- One of a pair that passes an actuator's push into the boom of a patient lift.
- Datum: the boom's pivot, along its middle line.
- The boom is a steel box section, 30 mm wide and 60 deep. One of the pair goes on each flank.
- Actuator pin: 12 mm, 330 mm along and 62 below the middle line. Its shoulder is 40 mm long and should span the pair.
- The actuator's eye is 29.6 mm wide and sits between them.
- The actuator can push 8 kN, so 4 kN for each of the pair, and it swings about the pin as the boom rises.
- Indoor use; the boom is coated after welding.
- 80 a year.

With the boom 30 mm wide, plates on its flanks already stand the right distance apart for the eye. The pin's 40 mm shoulder leaves 5 mm for each.

At 4 kN the pin bears on 12 × 5 mm with 67 MPa, which mild steel takes. S235 sheet is laser-cut, with no bends.

The plate is 72 mm long at the top and tapers to 36 at its lower end, keeping 12 mm of metal below the hole and about 15 beside it. It overlaps the boom's flank by 35 mm, so there is weld length along the sloping edges as well as the top. The lower corners are rounded to 16 mm. Welding pulls plates out of line, so the pin's hole is drilled and reamed through both afterwards.

The part in build123d (millimetres):

```python
"""Boom lug."""

from collections import defaultdict, namedtuple
from build123d import *

PITCH = {3: 0.5, 4: 0.7, 5: 0.8, 6: 1, 8: 1.25, 10: 1.5, 12: 1.75, 16: 2}
LUG_T = 5
PIN_D = 12
RAM_HEAD = (330, -62)
LOW = (Align.CENTER, Align.CENTER, Align.MIN)
UP = (0, 0, 1)
Bore = namedtuple("Bore", "at along d depth fit sink", defaults=("", 0))  # fit: "blind", "pointed", "tap", "blind tap", "ream" or "blind ream"


def drill(bores):
    """Cuts holes in the part that is being built. A blind thread has three pitches of core hole under it."""
    kinds = defaultdict(list)
    for b in bores:
        kinds[b[2:]].append(Plane(b.at, z_dir=b.along))
    for (d, depth, fit, sink), mouths in kinds.items():
        with Locations(*mouths):
            Cylinder(d / 2, depth, align=LOW, mode=Mode.SUBTRACT)
            if fit == "blind tap":
                Cylinder((d - PITCH[d]) / 2, depth + 3 * PITCH[d], align=LOW, mode=Mode.SUBTRACT)
            if fit in ("blind ream", "pointed"):
                core, deep = (d, depth) if fit == "pointed" else (d - 0.2, depth + 0.5)
                Cylinder(core / 2, deep, align=LOW, mode=Mode.SUBTRACT)
                with Locations((0, 0, deep)):
                    Cone(core / 2, 0, 0.3 * core, align=LOW, mode=Mode.SUBTRACT)
            if sink:
                Cone(sink / 2, d / 2, (sink - d) / 2, align=LOW, mode=Mode.SUBTRACT)


def shape(points, plane=Plane.XY, radius=0):
    """A polygon as a sketch; a third number rounds that corner."""
    with BuildSketch(plane) as sketch:
        with BuildLine():
            Polyline(*[p[:2] for p in points], close=True)
        make_face()
        for x, y, r in [(*p, radius)[:3] for p in points]:
            if r:
                fillet(sketch.vertices().sort_by_distance((x, y, 0))[0], r)
    return sketch.sketch


def pin_hole(x, y):
    return [Bore((x, y, 0), UP, PIN_D, LUG_T, "ream")]


def boom_lug_outline():
    x, y = RAM_HEAD
    return shape([(x - 36, 5, 5), (x + 36, 5, 5), (x + 18, y - 18, 16), (x - 18, y - 18, 16)])


sketch = boom_lug_outline()
thickness = LUG_T
bores = pin_hole(*RAM_HEAD)

with BuildPart() as part:
    extrude(sketch, thickness, dir=UP)
    drill(bores)

result = part.part
```
